- Carries the three arm drives of a hanging picking robot and joins them to a ceiling frame. 120 a year.
- Datum: centre and underside. For each arm, 120° apart, x points outward and y toward its motor.
- Drive housing, from below: M8 at (212.5, 61), (212.5, 136), (155, 61), (155, 136), (97.5, 136); 8 mm dowels at (185, 61) and (185, 136); 26 mm cable way at (102, 66.5).
- The arm swings up where x > 150 and y is between -45 and 45.
- Flat frame above: M12 at (239.5, 69) and (239.5, 124), 10 mm pin at (241, 96.5).
- Triangular wiring box on top, turned 30°. In its axes: M6 at (97.6, ±29.1) and (-18.4, ±96.1), 6 mm dowels at (75.5, ±40.7), an M16 cable socket at (-66, -70). Its wiring needs room below it, eleven M3 and five M4 earth screws.
- Load: 67 kg hanging, 224 N m peak per drive. Dusty, wiped damp.

The weight is no issue: 67 kg on six M12 is about 110 N each. What counts is that three drives sit true to each other, so I mill the base from 6061 plate and cut the housings' faces and dowel holes in one set-up.

The outline is a pinwheel. Each lobe reaches over the front of its drive, and a straight edge 134 mm from the centre leaves the arm's lane open. The plate is 33 thick. A well 22 deep gives the wiring room and runs out into the three cable ways; the 11 mm floor still takes blind M3 and M4 threads. An O-ring groove follows the well's edge.

The frame touches only three pads, 7 higher than the rest, which are easier to keep in one plane than a whole face. Their 14 mm slots are curved and forgive errors in the frame's holes. Each pad also has an M12 thread for lifting. The M8 heads are sunk, so those in the pads stay clear of the frame.

CAD program (CadQuery, mm):

```python
"""Base."""

from math import atan2, cos, degrees, hypot, radians, sin, sqrt, tan
import cadquery as cq

SHOULDER_R = 155
CLEAR = {3: 3.4, 4: 4.5, 5: 5.5, 6: 6.6, 8: 9}
PITCH = {3: 0.5, 4: 0.7, 5: 0.8, 6: 1, 8: 1.25, 10: 1.5, 12: 1.75}
LEAD_IN = 0.5
CORD_GROOVE = 2.5
CORD_DEPTH = 1.55
CORD_AWAY, CORD_BEND = 2.4, 6  # the groove's middle from the opening that it seals; its least radius
BASE_T = 33
BASE_EDGE = 134  # the straight edge behind each hub
LOBE_Y0, LOBE_Y1, LOBE_END = 46, 147, 255
LOBE_MID = (LOBE_Y0 + LOBE_Y1) / 2
LOBE_CORNER, BASE_CORNER, NOTCH_R = 6, 25, 12
PAD_X, PAD_H, PAD_CHAMFER = 170, 7, 2
EDGE_BREAK = 1
SLOT_R, SLOT_W, SLOT_FROM, SLOT_TO = 241, 14, 4, 9  # degrees from the lobe's middle; the frame's M12 cap screws bear on 19 x 36 x 6 steel plates, which clear the housing
PAD_PIN_D, LIFT_X, LIFT_M, PAD_HOLE_DEPTH = 10, 224, 12, 20
BOLT_DX, BOLT_Y0, BOLT_Y1 = 57.5, 61, 136
HOUSING_BOLTS = [(BOLT_DX, BOLT_Y0), (BOLT_DX, BOLT_Y1), (0, BOLT_Y0), (0, BOLT_Y1), (-BOLT_DX, BOLT_Y1)]  # from the shoulder axis
HOUSING_DOWELS = [(30, BOLT_Y0), (30, BOLT_Y1)]
DOWEL_D, DOWEL_L = 8, 20
SINK_D, SINK_DEPTH = 15, 8.5  # counterbore for M8
WELL_DEPTH = 22  # the box's room goes on into the base
DUCT_W, DUCT_AT = 26, (102, 66.5)  # cable way to each housing, which passes the leads' plugs
BOX_TURN = 30
BOX_SIDE = 86
BOX_WALL, BOX_REAR_WALL, ROOM_CORNER = 26, 8, 25
BOX_DOWEL_D, BOX_DOWEL_L, BOX_DOWEL_AT = 6, 16, (73, -45)  # from the middle to a side, and along it
BOX_BOLT_IN = 74
BOX_BOLT_ALONG = (-70, 64)
BOX_THREAD_L = 14
FLOOR_THREAD_L = 7
HYBRID_AT, CELL_R, CELL_TURN = (-66, -70), 45, 60  # on the well's floor
LEAD_SOCKET_AT = 58
LEAD_SOCKET_SIZE = (17, 14, 22)
LEAD_FOOT_HOLES = 28
SUPPLY_EARTH_AT = (-66, 34)
WRIST_EARTH_AT = (-66, -25)
LEAD_EARTH_AT = (1, -9)
EARTH_THREAD_L = 7.5
BOARD_SCREW_R = 32
BOARD_SCREW_ANGLES, HOLDER_SCREW_Y = (40, 160, 300), 15
HYBRID_M = 16
LEAD_APART = 5  # power and encoder leads lie this far to each side of a duct's middle


def polar(r, angle):
    return r * cos(radians(angle)), r * sin(radians(angle))


def turned(point, angle):
    x, y = point
    return polar(hypot(x, y), degrees(atan2(y, x)) + angle)


def on_side(normal, along):
    """Two places on the box's slanted sides; along counts toward the rear."""
    x, y = turned((normal, along), 60)
    return [(x, y), (x, -y)]


def on_lobes(points):
    """The same places on each of the three lobes."""
    return [turned(point, angle) for angle in (0, 120, 240) for point in points]


def in_box(points):
    """Places in the box's frame, as seen from the base."""
    return [turned(point, BOX_TURN) for point in points]


def three(tool):
    """A tool, repeated for the three lobes."""
    return tool.newObject([solid for angle in (0, 120, 240) for solid in tool.rotate((0, 0, 0), (0, 0, 1), angle).vals()])


def placed(tool, points, z):
    """Copies of a tool at a row of points."""
    return cq.Workplane(origin=(0, 0, z)).pushPoints(points).eachpoint(lambda at: tool.val().moved(at), True)


def drilled(diameter, depth, lead_in=0):
    """The room of a blind hole that goes down from z = 0 and ends in the drill's point."""
    r = diameter / 2
    mouth = [(r + lead_in, 0), (r, -lead_in)] if lead_in else [(r, 0)]
    section = [(0, 0), *mouth, (r, -depth), (0, -depth - r * tan(radians(20)))]
    return cq.Workplane("XZ").polyline(section).close().revolve(360, (0, 0, 0), (0, 1, 0))


def tapped(size, depth):
    """The room of a blind thread, with its tap drill three pitches deeper."""
    thread = cq.Workplane().circle(size / 2).extrude(-depth)
    return drilled(size - PITCH[size], depth + 3 * PITCH[size]).union(thread)


def seal_line(opening):
    """What an O-ring's middle runs round, outside an opening."""
    return opening.faces(">Z").wires().toPending().offset2D(CORD_AWAY + CORD_BEND).offset2D(-CORD_BEND)


def seal_groove(opening):
    """The room of that O-ring's groove, under z = 0."""
    outer = seal_line(opening).offset2D(CORD_GROOVE / 2).extrude(-CORD_DEPTH, combine=False)
    inner = seal_line(opening).offset2D(-CORD_GROOVE / 2).extrude(-CORD_DEPTH, combine=False)
    return outer.cut(inner)


BOX_SCREWS = [at for along in BOX_BOLT_ALONG for at in on_side(BOX_BOLT_IN, along)]
BOX_DOWELS = on_side(*BOX_DOWEL_AT)
BOARD_SCREWS = [polar(BOARD_SCREW_R, angle) for angle in BOARD_SCREW_ANGLES]
HOLDER_SCREWS = [turned((CELL_R, side * HOLDER_SCREW_Y), CELL_TURN) for side in (1, -1)]
CHANNELS = [degrees(atan2(DUCT_AT[1], DUCT_AT[0])) - BOX_TURN + angle for angle in (0, 120, 240)]  # their directions in the box
FOOT_SCREWS = [turned((LEAD_SOCKET_AT - LEAD_SOCKET_SIZE[2] / 2, LEAD_APART + side * LEAD_FOOT_HOLES / 2), angle) for angle in CHANNELS for side in (1, -1)]
EARTH_SCREWS = [SUPPLY_EARTH_AT, WRIST_EARTH_AT] + [turned(LEAD_EARTH_AT, angle) for angle in CHANNELS]


def box_room():
    shift = (BOX_WALL - BOX_REAR_WALL) / 3  # the rear wall is thin, for the connectors
    return (
        cq.Workplane()
        .pushPoints([(-2 * shift, 0)])
        .polygon(3, 4 * (BOX_SIDE - BOX_WALL + shift))
        .extrude(-WELL_DEPTH)
        .edges("|Z")
        .fillet(ROOM_CORNER)
    )


def base_slab(height):
    """The base's outline, extruded, with its upper edges broken."""
    lobe_x = sqrt(LOBE_END**2 - (LOBE_Y1 - LOBE_MID) ** 2)
    heel_x = (LOBE_Y1 * sin(radians(120)) - BASE_EDGE) / cos(radians(60))
    corners = {(BASE_EDGE, LOBE_Y0): NOTCH_R, (lobe_x, LOBE_Y0): LOBE_CORNER, (lobe_x, LOBE_Y1): LOBE_CORNER, (heel_x, LOBE_Y1): BASE_CORNER}
    outline = cq.Workplane().moveTo(BASE_EDGE, LOBE_Y0)
    for angle in (0, 120, 240):
        _, first, second, heel = (turned(corner, angle) for corner in corners)
        outline = (
            outline.lineTo(*first)
            .threePointArc(turned((LOBE_END, LOBE_MID), angle), second)
            .lineTo(*heel)
            .lineTo(*turned((BASE_EDGE, LOBE_Y0), angle + 120))
        )
    slab = outline.close().extrude(height)
    for corner, radius in corners.items():
        places = on_lobes([corner])
        slab = (
            slab.edges("|Z")
            .filter(lambda e: any(hypot(e.Center().x - x, e.Center().y - y) < 0.01 for x, y in places))
            .fillet(radius)
        )
    return slab.faces(">Z").edges().chamfer(EDGE_BREAK)


def base_well():
    """The room of the well and its three ducts, under z = 0."""
    duct = (
        cq.Workplane()
        .pushPoints([(DUCT_AT[0] / 2, DUCT_AT[1] / 2)])
        .slot2D(hypot(*DUCT_AT) + DUCT_W, DUCT_W, degrees(atan2(DUCT_AT[1], DUCT_AT[0])))
        .extrude(-WELL_DEPTH)
    )
    return box_room().rotate((0, 0, 0), (0, 0, 1), BOX_TURN).union(three(duct))


def frame_slots():
    slots = cq.Workplane(origin=(0, LOBE_MID, 0))
    outer, inner = SLOT_R + SLOT_W / 2, SLOT_R - SLOT_W / 2
    middle = (SLOT_FROM + SLOT_TO) / 2
    for side in (1, -1):
        slots = (
            slots.moveTo(*polar(outer, side * SLOT_FROM))
            .threePointArc(polar(outer, side * middle), polar(outer, side * SLOT_TO))
            .threePointArc(turned((SLOT_R, side * SLOT_W / 2), side * SLOT_TO), polar(inner, side * SLOT_TO))
            .threePointArc(polar(inner, side * middle), polar(inner, side * SLOT_FROM))
            .threePointArc(turned((SLOT_R, -side * SLOT_W / 2), side * SLOT_FROM), polar(outer, side * SLOT_FROM))
            .close()
        )
    return slots.extrude(BASE_T + PAD_H)


# this leaves the three pads
between_pads = cq.Workplane().polyline([polar(2 * PAD_X, angle) for angle in (60, 180, 300)]).close().extrude(BASE_T + PAD_H)
pad_chamfer = (
    cq.Workplane()
    .box(sqrt(2) * PAD_CHAMFER, LOBE_Y1, sqrt(2) * PAD_CHAMFER)
    .rotate((0, 0, 0), (0, 1, 0), 45)
    .translate((PAD_X, LOBE_MID, BASE_T + PAD_H))
)
pads = base_slab(BASE_T + PAD_H).cut(between_pads).cut(three(pad_chamfer))

base = base_slab(BASE_T).union(pads)
base = base.cut(three(frame_slots()))
base = base.cut(three(cq.Workplane().pushPoints([DUCT_AT]).circle(DUCT_W / 2).extrude(BASE_T)))
base = base.cut(base_well().translate((0, 0, BASE_T)))
base = base.cut(seal_groove(base_well()).translate((0, 0, BASE_T)))

# housings, frame pins and lifting eyes
bolts = [(SHOULDER_R + x, y) for x, y in HOUSING_BOLTS]
for z, points in (
    (BASE_T, [(x, y) for x, y in bolts if x <= PAD_X]),
    (BASE_T + PAD_H, [(x, y) for x, y in bolts if x > PAD_X]),
):
    base = (
        base.copyWorkplane(cq.Workplane(origin=(0, 0, z)))
        .pushPoints(on_lobes(points))
        .cboreHole(CLEAR[8], SINK_D, SINK_DEPTH)
    )
base = base.cut(placed(drilled(PAD_PIN_D, PAD_HOLE_DEPTH, LEAD_IN), on_lobes([(SLOT_R, LOBE_MID)]), BASE_T + PAD_H))
base = base.cut(placed(tapped(LIFT_M, PAD_HOLE_DEPTH), on_lobes([(LIFT_X, LOBE_MID)]), BASE_T + PAD_H))
dowel_hole = drilled(DOWEL_D, DOWEL_L / 2 + 4, LEAD_IN).rotate((0, 0, 0), (1, 0, 0), 180)
base = base.cut(placed(dowel_hole, on_lobes([(SHOULDER_R + x, y) for x, y in HOUSING_DOWELS]), 0))

# the box, and what stands on the well's floor
floor_z = BASE_T - WELL_DEPTH
base = base.cut(placed(tapped(6, BOX_THREAD_L), in_box(BOX_SCREWS), BASE_T))
base = base.cut(placed(drilled(BOX_DOWEL_D, BOX_DOWEL_L / 2 + 2, LEAD_IN), in_box(BOX_DOWELS), BASE_T))
base = base.cut(placed(tapped(3, FLOOR_THREAD_L), in_box(BOARD_SCREWS + HOLDER_SCREWS + FOOT_SCREWS), floor_z))
base = base.cut(placed(tapped(4, EARTH_THREAD_L), in_box(EARTH_SCREWS), floor_z))
base = base.cut(cq.Workplane(origin=(0, 0, floor_z)).pushPoints(in_box([HYBRID_AT])).circle(HYBRID_M / 2).extrude(-BASE_T))

result = base
```
